Job: clamp the lower ends of three spring leaves and let them pivot in a fork on a prosthetic shank. Take the pivot as datum, x along the leaves toward their middle, y outward from the leg.

- The pack is 6.5 mm thick, centred at y = 23, about 26 mm wide, and ends at x = -7.6. All its clamped layers are metal.
- It has two 6.6 mm holes, 13 mm apart and 6 mm from the end, for M6 x 16 screws from outside.
- A step pushes with 1,000 N and bends the pack where it leaves this part with 25 N m, toward the leg. Full stroke pushes with 1,500 N.
- Two flanged bushes, 8 mm outside with 1 mm flanges, sit in the pivot.
- The fork is 28.4 mm wide inside, with a floor 7.5 mm above the pivot. The swing is 17 degrees.
- Rain and grit.
- 400 a year.

Here all three leaves must be held firmly, so I give them an open seat with a ledge. The ledge, 3 mm thick near its tip and 2.1 mm at its root, takes the thrust on the leaves' ends, and two M6 screws hold the pack down. With the 1,500 N of full stroke spread over the pack's whole thickness, the root sees 1,500 x 3.25 / (26 x 2.1² / 6) = 255 MPa, about half the yield of 7075-T6.

The seat is 20.5 mm long and ends in a 2.5 mm radius, over which the leaves bend without meeting an edge. For that the radius is drawn tangent to the seat. An outline drawn taut from the radius to the ledge would cut off its first 18 degrees: the flat would run 0.4 mm past the start of the radius and break off there in an 18 degree corner, 0.03 mm proud of the round, and the leaves would bear on it. From the start of the radius to the screws is 12 mm, so a step prises each with 25 / 0.012 / 2 = 1.04 kN. Tightened to 9 N m, each clamps with about 7.5 kN, and the joint stays closed. The holes are tapped 11.5 mm deep and drilled to 13, which leaves 2.8 mm above the pivot's bore, and about 2 mm under the point of a 140 degree drill.

Milled from 7075 plate, the part is 26 mm wide, so the bush flanges run in the fork with 0.4 mm of play. A 6 mm radius round the pivot clears the fork's floor.

CAD program (CadQuery, mm):

```python
"""Lower eye. The leaves bend over the rounded end of its seat. The step prises each bolt with 1 kN, a seventh of its preload, and all that they clamp is metal."""

import math
import cadquery as cq

LOWER_PIVOT = (0, 120.5)
FINE_EDGE = 0.3
LEAF_T = 2
LEAF_START = (24.3, 260.3, -60)  # x, z and heading of the middle leaf's centre line
LEAF_LEGS = [(16, 0), (40, -28), (3, 0), (360, -13), (3, 0), (80, -9), (24.5, 0)]  # (length, 0) or (radius, turn)
FOIL_T = 0.25
LEAF_BOLT_AT = 6
LEAF_BOLT_PITCH = 13
LEAF_TAP = (11.5, 13)
EYE_W = 26
EYE_R = 6
EYE_CORNER = 1.5
EYE_SEAT, EYE_SEAT_R, EYE_LEDGE = 20.5, 2.5, 3  # the lower eye's open seat
PIVOT_BUSH = (8, 8, 12, 1)  # outside, length, flange, flange thickness
TAP_DRILL = {3: 2.5, 4: 3.3, 5: 4.2, 6: 5, 8: 6.8}
LEAF_HALF = 1.5 * LEAF_T + FOIL_T  # of the three leaves together


def sin(degrees):
    return math.sin(math.radians(degrees))


def cos(degrees):
    return math.cos(math.radians(degrees))


def poses(start, legs):
    """x, z and heading at each end of the straights and arcs of a strip."""
    out = [start]
    for size, turn in legs:
        x, z, a = out[-1]
        if turn:
            r = math.copysign(size, turn)
            out.append((x + r * (sin(a + turn) - sin(a)), z - r * (cos(a + turn) - cos(a)), a + turn))
        else:
            out.append((x + size * cos(a), z + size * sin(a), a))
    return out


def beside(pose, along=0.0, left=0.0):
    x, z, a = pose
    return (x + along * cos(a) - left * sin(a), z + along * sin(a) + left * cos(a))


def belt(wheels):
    """The outline drawn taut, anticlockwise, round circles (x, y, radius); a negative radius is a hollow."""
    runs = []
    for (x0, y0, r0), (x1, y1, r1) in zip(wheels, wheels[1:] + wheels[:1]):
        a = math.degrees(math.atan2(y1 - y0, x1 - x0) - math.asin((r1 - r0) / math.hypot(x1 - x0, y1 - y0)))
        runs.append((beside((x0, y0, a), 0, -r0), beside((x1, y1, a), 0, -r1)))
    outline = cq.Workplane("XY").moveTo(*runs[0][0])
    for (_, q), (after, _) in zip(runs, runs[1:] + runs[:1]):
        outline = outline.lineTo(*q)
        if math.dist(q, after) > 1e-6:
            outline = outline.tangentArcPoint(after, relative=False)
    return outline.close()


LEAF = poses(LEAF_START, LEAF_LEGS)
LEAF_END = (*LEAF[-1][:2], LEAF[-1][2] + 180)  # looking back up the leaf


def eye_seat(end, pivot):
    """Where the leaf's end lies from its pivot: along the leaf, and out from the pylon."""
    dx, dz = end[0] - pivot[0], end[1] - pivot[1]
    return dx * cos(end[2]) + dz * sin(end[2]), abs(dz * cos(end[2]) - dx * sin(end[2]))


LOWER_SEAT = eye_seat(LEAF_END, LOWER_PIVOT)


def lower_eye_outline():
    (along, out), r = LOWER_SEAT, EYE_CORNER
    return belt([(0, 0, EYE_R), (along + EYE_SEAT - EYE_SEAT_R, out - LEAF_HALF - EYE_SEAT_R, EYE_SEAT_R),
                 (along + EYE_SEAT - 2 * EYE_SEAT_R, out - LEAF_HALF, 0),  # holds the outline down on the seat, so that the round is tangent to it
                 (along - EYE_LEDGE + r, out + LEAF_HALF - r, r)])


def eye(outline):
    """End fitting of the leaves; z is the pivot, x runs toward the middle of the leaf."""
    return (
        outline.moveTo(0, 0).circle(PIVOT_BUSH[0] / 2)
        .extrude(EYE_W / 2, both=True)
        .edges("%CIRCLE").filter(lambda e: abs(e.radius() - PIVOT_BUSH[0] / 2) < 0.01)
        .chamfer(FINE_EDGE)
    )


along, out = LOWER_SEAT
seat = cq.Workplane("XY", origin=(along, out - LEAF_HALF, 0)).box(EYE_SEAT, EYE_W, EYE_W, centered=(False, False, True))
bolts = [(side * LEAF_BOLT_PITCH / 2, 0) for side in (1, -1)]

result = (
    eye(lower_eye_outline())
    .cut(seat)
    .copyWorkplane(cq.Workplane("ZX", origin=(along + LEAF_BOLT_AT, out - LEAF_HALF, 0)))
    .pushPoints(bolts).hole(6, LEAF_TAP[0])
    .pushPoints(bolts).hole(TAP_DRILL[6], LEAF_TAP[1])
)
```
